In each fork of a pallet truck a push rod swings the arm that carries the load rollers. Two of these parts stand on the arm's hub and take the rod between them; with two forks that makes 1200 a year. The hub is a 42 mm steel tube, and its axis is the datum. The rod is 25.4 mm thick. Its pin, 25 mm in diameter, lies 48 mm from the axis, at 114° from the rearward horizontal with the forks down, and swings over the top to 70°. The underside of a cart may rest 69 mm above the axis, and nothing may touch it. The rod pushes hardest with the forks down: up to 40 kN along a line 42.5 mm from the axis, shared by both parts. Floor dirt and wet wheels are normal.

Each piece is a short lever loaded by 20 kN at its pin. It is laser cut from 12.7 mm S355, which welds well to the hub.

The cart limits the outer end. As the pin passes straight above the hub, 48 mm plus the end's radius must stay under 69 mm. A radius of 20 mm makes 68 mm and leaves 7.5 mm of steel round the pin hole.

The share square to the lever is 20 × 42.5/48 = 17.7 kN. At the hub's surface the lever is 27 mm long and about 48 mm wide: 17 700 × 27/(12.7 × 48²/6) = 98 MPa. The share along the lever, 9.3 kN, adds 15 MPa. The pin bears on 25 × 12.7 mm, or 63 MPa.

Round the hub the plate has a 27 mm radius, and tangents join the two ends without a notch. The 42.3 mm hole slips over the tube, so a jig can set the angle before welding. The pin's hole is sized on the mill, since a laser-cut wall is too rough for a close fit.

CAD program (CadQuery, mm):

```python
"""Arm ear."""

import math
import cadquery as cq


def polar(radius, degrees, centre=(0, 0)):
    return (centre[0] + radius * math.cos(math.radians(degrees)), centre[1] + radius * math.sin(math.radians(degrees)))


def offset_from(point, origin):
    return (point[0] - origin[0], point[1] - origin[1])


PLATE_13 = 12.7
LEAD_IN = 0.5  # chamfer at the mouth of a seat
SLIP = 0.3  # play of a plate over a tube or channel that it is welded to
ARM_PIVOT = (646, 46)
EAR_PIN = polar(48, 114, ARM_PIVOT)
EYE_R = 20
ARM_HUB_D = 42
ARM_HUB_R = 27


def lever(end, root_r, end_r):
    """Two rounds, at the origin and at end, and the tangents between them."""
    way = math.degrees(math.atan2(end[1], end[0]))
    flare = math.degrees(math.acos((root_r - end_r) / math.hypot(*end)))
    a, b, c, d = polar(root_r, way - flare), polar(end_r, way - flare, end), polar(end_r, way + flare, end), polar(root_r, way + flare)
    return (
        cq.Workplane("XY")
        .moveTo(*a)
        .lineTo(*b)
        .threePointArc(polar(end_r, way, end), c)
        .lineTo(*d)
        .threePointArc(polar(root_r, way + 180), a)
        .close()
    )


def seat(body, diameter, top, *places):
    """Through bores for a pin, a bush or a spigot, led in at z = top."""
    return (
        body.copyWorkplane(cq.Workplane("XY", origin=(0, 0, top)))
        .pushPoints(places)
        .cskHole(diameter, diameter + 2 * LEAD_IN, 90)
    )


end = offset_from(EAR_PIN, ARM_PIVOT)
radii = (ARM_HUB_R, EYE_R)
holes = (ARM_HUB_D + SLIP, 25)
thickness = PLATE_13

plate = lever(end, *radii).extrude(thickness)
for diameter, place in zip(holes, ((0, 0), end)):
    plate = seat(plate, diameter, thickness, place)

result = plate
```
